- The aluminium base of a frequency converter is also its heat sink. A sensor under the circuit board reads the base's temperature, so that the spindle stops when it reaches 90 °C. Design the sensor's body, which encloses a small silicon chip on the ends of two leads.
- Heights count from the base's upper face. The board's underside is at 10 mm.
- A soft heat-conducting pad, 10 x 10 mm and 3 mm thick when free, sticks to the base. The body should press about 0.6 mm into it.
- The leads are 0.4 mm square and 2.54 mm apart. They leave one end of the body level, centred at 4 mm height, then turn up to the board.
- The base is earthed, and inside the converter the sensor's circuit isn't joined to it. The two must withstand 500 V DC for one minute.
- The sensor lifts off with the board.
- We build 1,000 converters a year, with one sensor in each.

Heat has to reach the chip from below while the leads stay insulated from an earthed base. Epoxy, transfer-moulded round chip and leads, does both jobs in one piece.

The body is a cylinder 4.8 mm across and 5 mm long, lying on its side, with a flat underneath. The flat is 3.6 mm wide and lies 2.4 mm above the base, so the 3 mm pad is squeezed by the 0.6 mm asked for. All of the flat is then equally close to the base, and it stays well inside the pad's 10 mm.

The flat is 1.6 mm from the leads' centre line, where the round side is 2.4 mm from it. Heat therefore has the shorter way in from the base. Below the 0.4 mm leads there is still 1.4 mm of epoxy as insulation.

The top of the body is 6.4 mm above the base. That leaves 3.6 mm to the board, so the body doesn't touch it.

The mould parts in the plane of the leads. End faces square to that plane would have no draft, and the body would stick. Each end face therefore leans inward by 5° above and below the leads. That takes 0.2 mm off each end at the top and 0.14 mm at the flat, which is still 4.7 mm long. At the leads the body keeps its full 5 mm.

The model, in FreeCAD:

```python
"""Temperature sensor's body.

The origin is midway between the leads' two holes, on the board's upper face,
11.6 mm above the base's upper face. Z points up, and the body starts 2.5 mm along y.
"""

import math

import FreeCAD as App
import Part
from FreeCAD import Vector

SHEET = 2
BOARD_T = 1.6
BOARD_Z = 12
BOARD_TOP = BOARD_Z + BOARD_T
SENSOR_D, SENSOR_H, SENSOR_FLAT = 4.8, 5, 1.6
SENSOR_REACH = 2.5
SENSOR_DRAFT = 5  # degrees, on the end faces
GAP_PAD_T = 3
GAP_PAD_SQUEEZE = 0.6
SENSOR_AXIS_Z = SHEET + GAP_PAD_T - GAP_PAD_SQUEEZE + SENSOR_FLAT - BOARD_TOP

# Round bar with its flat facing down, longer than the body at both ends
half_flat = math.sqrt((SENSOR_D / 2) ** 2 - SENSOR_FLAT ** 2)
left = Vector(-half_flat, 0, SENSOR_AXIS_Z - SENSOR_FLAT)
top = Vector(0, 0, SENSOR_AXIS_Z + SENSOR_D / 2)
right = Vector(half_flat, 0, SENSOR_AXIS_Z - SENSOR_FLAT)

profile = Part.Wire([
    Part.Arc(left, top, right).toShape(),
    Part.LineSegment(right, left).toShape(),
])
bar = Part.Face(profile).extrude(Vector(0, SENSOR_H + 2 * SENSOR_REACH, 0))

# Side view that trims the bar: full length at the leads, where the mould parts, and drafted above and below
near, far = SENSOR_REACH, SENSOR_REACH + SENSOR_H
low, high = SENSOR_AXIS_Z - SENSOR_D, SENSOR_AXIS_Z + SENSOR_D
lean = SENSOR_D * math.tan(math.radians(SENSOR_DRAFT))
side = Part.makePolygon([Vector(-SENSOR_D, y, z) for y, z in [
    (near, SENSOR_AXIS_Z), (near + lean, low), (far - lean, low),
    (far, SENSOR_AXIS_Z), (far - lean, high), (near + lean, high),
    (near, SENSOR_AXIS_Z),
]])
sensor = bar.common(Part.Face(side).extrude(Vector(2 * SENSOR_D, 0, 0))).Solids[0]

result = sensor
Part.show(result)
```
